The low-voltage cables between a track-mounted lab machine and its wall cabinet meet in this box. It hangs on the outer side of a track beam that has two slots for M6 nuts, 45 mm apart in height. Taking the lower slot as datum, the floor is 112 mm below, and a cart's lowest screw heads pass 89 mm above. Supports leave 700 mm along the beam, and a cable chain runs 250 mm out.

Inside goes a circuit board, 90 x 124 mm, on 16 mm standoffs at (±22, ±55) mm from its centre. One end takes four M20 panel sockets with 24 mm flanges. The other takes a ten-way cable strip that needs a 100 x 12 mm opening and M4 screws 112 mm apart. Cables up to 7 mm thick must bend inside. The front must open for service. Expect wiping, cable tugs of about 50 N, and six boxes a year.

Six a year suits a folded box: 2 mm 5052 aluminium, laser cut as one blank and bent. It measures 240 x 140 x 52 mm.

The length comes from the cables. With the 90 mm board in the middle, 73 mm remains at each end for bends and the sockets' backs. The sockets sit 30 mm apart in 20.2 mm holes, so their 24 mm flanges clear each other.

Four 6.6 mm holes in the base, 160 mm apart along the beam and 45 mm apart in height, meet both slots. The box can therefore slide along before it is tightened. The board's standoffs press into 4.2 mm holes.

A flange turns outwards 30 mm at each end and carries the lid's screws outside the box. Two millimetres is thin for an M4 thread, so the flanges and the cable strip get 5.4 mm holes for clinch nuts. The walls lap at the corners with a 0.5 mm seam, so no welding is needed.

The part in OpenSCAD (millimetres):

```openscad
// Junction box. Origin: the middle of its back, on the beam's face, 7.5 below the lower slot; x runs along the beam, y up, z away from the beam.

$fn = 96;
eps = 0.01;

LEVEL_Z = 90;  // the beam's underside, above the floor
BAR = 45;
BEAM_H = 2 * BAR;
BEAM_TOP = LEVEL_Z + BEAM_H;
LOW_SLOT_Z = LEVEL_Z + BAR / 2;
HIGH_SLOT_Z = BEAM_TOP - BAR / 2;
BOX_W = 140;
BOX_H = 52;
BOX_T = 2;
BOX_SEAM = 0.5;
BOX_FLANGE = 30;
BOX_SCREW = [22, 50];
ENTRY_H = 27;
JUNCTION_L = 240;
JUNCTION_Z = 105;
JUNCTION_SCREWS = [for (x = [-80, 80], z = [LOW_SLOT_Z, HIGH_SLOT_Z]) [x, z - JUNCTION_Z]];
CLINCH_HOLE = 5.4;    // self-clinching nuts M4
STANDOFF_HOLE = 4.2;  // standoffs M3
ENTRY_SCREW = 56;
SOCKET_HOLE = 20.2;
SOCKET_YS = [-45, -15, 15, 45];
BOARD_HOLES = [for (x = [-22, 22], y = [-55, 55]) [x, y]];
CLEAR_6 = 6.6;
BOTH = [-1, 1];

a = JUNCTION_L / 2;
b = BOX_W / 2;
relief = 2 * BOX_T + 1;

function square_of(a, b) = [for (i = BOTH, j = BOTH) [i * a / 2, j * b / 2]];

function box_screws(length) = square_of(length + 2 * BOX_SCREW[0], 2 * BOX_SCREW[1]);

// A quarter turn about centre c.
function bend(c, r, from, to, n = 24) =
    [for (i = [0:n]) let (w = from + (to - from) * i / n) c + r * [cos(w), sin(w)]];

function mirrored(half) =
    concat(half, [for (i = [len(half) - 1:-1:0]) [-half[i][0], half[i][1]]]);

module brick(xs, ys, zs) {
    translate([min(xs), min(ys), min(zs)])
        cube([abs(xs[1] - xs[0]), abs(ys[1] - ys[0]), abs(zs[1] - zs[0])]);
}

// A round hole through the sheet, down from a face at z = 0.
module hole(d) {
    translate([0, 0, -BOX_T - eps])
        cylinder(d = d, h = BOX_T + 2 * eps);
}

module holes(d, points, z) {
    for (p = points)
        translate([p[0], p[1], z])
            hole(d);
}

// Folded from one blank: a base, four walls, and a flange outward at each end.
module tub() {
    t = BOX_T;
    foot = [a - 2 * t, 2 * t];
    top = [a + t, BOX_H - 2 * t];
    side = [b - 2 * t, 2 * t];

    rotate([90, 0, 0])
        linear_extrude(2 * (b - relief), center = true)
            polygon(mirrored(concat(
                bend(foot, 2 * t, -90, 0),
                bend(top, t, 180, 90),
                [[a + BOX_FLANGE, BOX_H - t], [a + BOX_FLANGE, BOX_H]],
                bend(top, 2 * t, 90, 180),
                bend(foot, t, 0, -90)
            )));

    rotate([90, 0, 90])
        linear_extrude(2 * (a - relief), center = true)
            polygon(mirrored(concat(
                bend(side, 2 * t, -90, 0),
                [[b, BOX_H - 0.5], [b - t, BOX_H - 0.5]],
                bend(side, t, 0, -90)
            )));
}

module entry_cutout() {
    length = 100;
    width = 12;
    translate([a, 0, ENTRY_H])
        rotate([0, 90, 0]) {
            hull()
                for (s = BOTH)
                    translate([0, s * (length - width) / 2, 0])
                        hole(width);
            for (s = BOTH)
                translate([0, s * ENTRY_SCREW, 0])
                    hole(CLINCH_HOLE);
        }
}

difference() {
    union() {
        tub();
        for (i = BOTH, j = BOTH) {  // the walls lap at the corners
            brick([0, i * a], [j * (b - BOX_T), j * b], [relief, BOX_H - 0.5]);
            brick([i * (a - BOX_T), i * a], [0, j * (b - BOX_T - BOX_SEAM)], [relief, BOX_H - relief]);
        }
    }
    entry_cutout();
    for (y = SOCKET_YS)  // GX20 sockets
        translate([-a, y, ENTRY_H])
            rotate([0, -90, 0])
                hole(SOCKET_HOLE);
    holes(STANDOFF_HOLE, BOARD_HOLES, BOX_T);
    holes(CLEAR_6, JUNCTION_SCREWS, BOX_T);
    holes(CLINCH_HOLE, box_screws(JUNCTION_L), BOX_H);
}
```
